Carry the fixed optics of a motor's encoder. Datum: the bracket's rear face, on the axis; depths run rearwards, angles as seen from the shaft end.

- Bracket: pilot 10.97 mm across, 1.2 mm high. At 12 mm radius: M2 threads at 120° and 300°, and a 2.5 mm dowel at 60°.
- Turning hub: 9 mm across, 10.5 mm from 7.8 deep. Its set screw is reached from 90°, 5.2 deep.
- Code disc: 21.5 mm across, 9 to 10 deep.
- Circuit board: front face 11.8 deep. At 13.5 mm radius: M2 screws at 30°, 150° and 270°, dowels at 0° and 210°.
- Light: can 4.66 mm across, 3.9 mm long, with a 5.4 mm flange behind; wires leave outwards.
- Slit mask: 4.4 mm square with corners of 1 mm radius, 0.4 mm thick, 0.6 mm short of the disc.

Light and mask sit at 9.2 mm radius, 180°. Stay within 33 mm diameter. Parts run near 100 °C. 12,000 a year.

Mask and board must hold their distance to a spinning disc, so one rigid piece carries both. It is die-cast in A380 and milled on its working faces.

A 3 mm plate, 32.7 mm across, sits on the bracket. An 11 mm counterbore centres it on the pilot, and its 10 mm bore clears the hub.

The light drops into a tower from the bracket's side, and its flange stops 3 mm deep. The mask lies in a pocket on the tower's end, whose floor is 8 mm deep. This puts the mask's face at 8.4 mm, 0.6 mm from the disc. A 3.2 mm aperture joins them.

Five posts reach 11.8 mm: three tapped for the board's screws and two reamed for its dowels. They taper from 4.9 mm and clear the disc's edge. A curved wall, 1.9 mm thick at its foot, braces them. It has 7 mm gaps at 90° for the set screw's key and at 180° for the light's wires.

The part in CadQuery (millimetres):

```python
"""Encoder base.

The bracket's rear face is at z = 0, and depths run toward -Z.
Only Z_CAP (that same face) and Z_BOARD (the board's front face) are measured from the motor's mounting face.
"""

from math import cos, radians, sin, tan
import cadquery as cq

Z_CAP = -41
Z_BOARD = -52.8
LEAD_IN = 0.3
STOCK = 0.4
CORE_DRAFT = 3
M2 = 2
M2_CLEAR = 2.4
TAP_RUN_OUT = 1.2
DOWEL_D = 2.5
DOWEL_SEAT = 2.48
DOWEL_SLIP = 2.55
DOWEL_DEPTH = 3.3
REAM_STOCK = 0.2
BASE_PILOT_D, BASE_PILOT_H = 11, 1.2
INNER_SCREW_R, BASE_SCREW_ANGLES, BASE_DOWEL_ANGLE = 12, (120, 300), 60
GLUE = 0.04  # play of a bonded seat
BASE_D, BASE_T, BASE_BORE = 32.7, 3, 10
BASE_POST_R, BASE_POST_ANGLES, BASE_POST_D, BASE_TAP_DEPTH = 13.5, (30, 150, 270), 4.9, 3.8
BOARD_DOWEL_ANGLES = (0, 210)  # two more posts
DRUM_R, DRUM_WALL, DRUM_H, DRUM_GAP = 16.2, 1.9, 4.6, 7
OPTICS_R, OPTICS_ANGLE, TOWER_D, TOWER_H, APERTURE = 9.2, 180, 7.4, 8, 3.2
LED_D = 4.7
LED_L = 3.9
LED_FLANGE_BORE = 5.9
LED_SLOT_W = 4.6
MASK = 4.4
MASK_R = 1
MASK_POCKET = 0.3
BASE_HEIGHT = Z_CAP - Z_BOARD


def polar(radius, angle):
    return radius * cos(radians(angle)), radius * sin(radians(angle))


def lean(height, angle):
    """What a wall of this height moves sideways at this draft."""
    return height * tan(radians(angle))


BASE_SCREWS = [polar(INNER_SCREW_R, a) for a in BASE_SCREW_ANGLES]
BASE_DOWEL = polar(INNER_SCREW_R, BASE_DOWEL_ANGLE)
BASE_POSTS = [polar(BASE_POST_R, a) for a in BASE_POST_ANGLES]
BOARD_DOWELS = [polar(BASE_POST_R, a) for a in BOARD_DOWEL_ANGLES]
OPTICS = polar(OPTICS_R, OPTICS_ANGLE)


def half_section(*points):
    """A closed outline of (radius, z) points, revolved about Z."""
    return cq.Workplane("XZ").polyline(points).close().revolve(360, (0, 0, 0), (0, 1, 0))


def blind_hole(d, depth, core_d, core_depth, point=140):
    """A blind hole that goes up from the origin, with the drilled core running on to the drill's point."""
    return half_section(
        (0, 0),
        (d / 2, 0),
        (d / 2, depth),
        (core_d / 2, depth),
        (core_d / 2, core_depth),
        (0, core_depth + core_d / 2 / tan(radians(point / 2))),
    )


def reamed(d):
    """A blind dowel hole, with the drilled hole running on under the reamer."""
    return blind_hole(d, DOWEL_DEPTH, DOWEL_D - REAM_STOCK, DOWEL_DEPTH + 0.6)


def tapped(d, pitch, depth, run_out=TAP_RUN_OUT):
    """A blind tapped hole: the thread at its major diameter, then the core hole."""
    return blind_hole(d, depth, d - pitch, depth + run_out)


def drum_wall():
    """The drafted wall around the encoder disc."""
    side = lean(DRUM_H, CORE_DRAFT + 1)
    wall = half_section(
        (DRUM_R, -BASE_T),
        (DRUM_R - side, -BASE_T - DRUM_H),
        (DRUM_R - DRUM_WALL + side, -BASE_T - DRUM_H),
        (DRUM_R - DRUM_WALL, -BASE_T),
    )
    gap = (
        cq.Workplane("XZ")
        .polyline([
            (-DRUM_GAP / 2, -BASE_T),
            (DRUM_GAP / 2, -BASE_T),
            (DRUM_GAP / 2 + side, -BASE_T - DRUM_H),
            (-DRUM_GAP / 2 - side, -BASE_T - DRUM_H),
        ])
        .close()
        .extrude(-DRUM_R - 2 * DRUM_WALL)
    )
    for angle in (90, OPTICS_ANGLE):  # gaps for the set screw's key and the LED's wires
        wall = wall.cut(gap.rotate((0, 0, 0), (0, 0, 1), angle - 90))
    return wall


def base_casting():
    """The encoder base's drafted body, which parts at the back of the plate."""
    wire_slot = (
        cq.Workplane("XY", origin=(*polar(OPTICS_R - 1 + BASE_D / 4, OPTICS_ANGLE), STOCK))
        .slot2D(BASE_D / 2, LED_SLOT_W, OPTICS_ANGLE)
        .extrude(-BASE_T - STOCK, taper=2 * CORE_DRAFT)
    )
    return (
        cq.Workplane("XY", origin=(0, 0, -BASE_T))
        .circle(BASE_D / 2)
        .extrude(BASE_T, taper=CORE_DRAFT)
        .pushPoints(BASE_POSTS + BOARD_DOWELS)
        .circle(BASE_POST_D / 2)
        .extrude(BASE_T - BASE_HEIGHT, taper=2)
        .pushPoints([OPTICS])
        .circle(TOWER_D / 2)
        .extrude(BASE_T - TOWER_H - MASK_POCKET, taper=CORE_DRAFT)
        .union(drum_wall())
        .cut(wire_slot)
    )


mask_pocket = (
    cq.Workplane("XY", origin=(*OPTICS, -TOWER_H))
    .rect(MASK + GLUE, MASK + GLUE)
    .extrude(-MASK_POCKET)
    .edges("|Z")
    .fillet(MASK_R)
)

base = (
    base_casting()
    .cut(mask_pocket)
    .copyWorkplane(cq.Workplane("XY"))
    .pushPoints([(0, 0)])
    .cboreHole(BASE_BORE, BASE_PILOT_D, BASE_PILOT_H + LEAD_IN)
    .pushPoints([(0, 0)])
    .circle(BASE_PILOT_D / 2 + LEAD_IN)
    .cutBlind(-LEAD_IN, taper=45)
    .pushPoints([OPTICS])
    .hole(LED_FLANGE_BORE, BASE_T)
    .pushPoints([OPTICS])
    .hole(LED_D, BASE_T + LED_L + LEAD_IN)
    .pushPoints([OPTICS])
    .hole(APERTURE)
    .pushPoints(BASE_SCREWS)
    .hole(M2_CLEAR)
    .pushPoints([BASE_DOWEL])
    .hole(DOWEL_SLIP)
)
for x, y in BASE_POSTS:
    base = base.cut(tapped(M2, 0.4, BASE_TAP_DEPTH).translate((x, y, -BASE_HEIGHT)))
for x, y in BOARD_DOWELS:
    base = base.cut(reamed(DOWEL_SEAT).translate((x, y, -BASE_HEIGHT)))

result = base
```
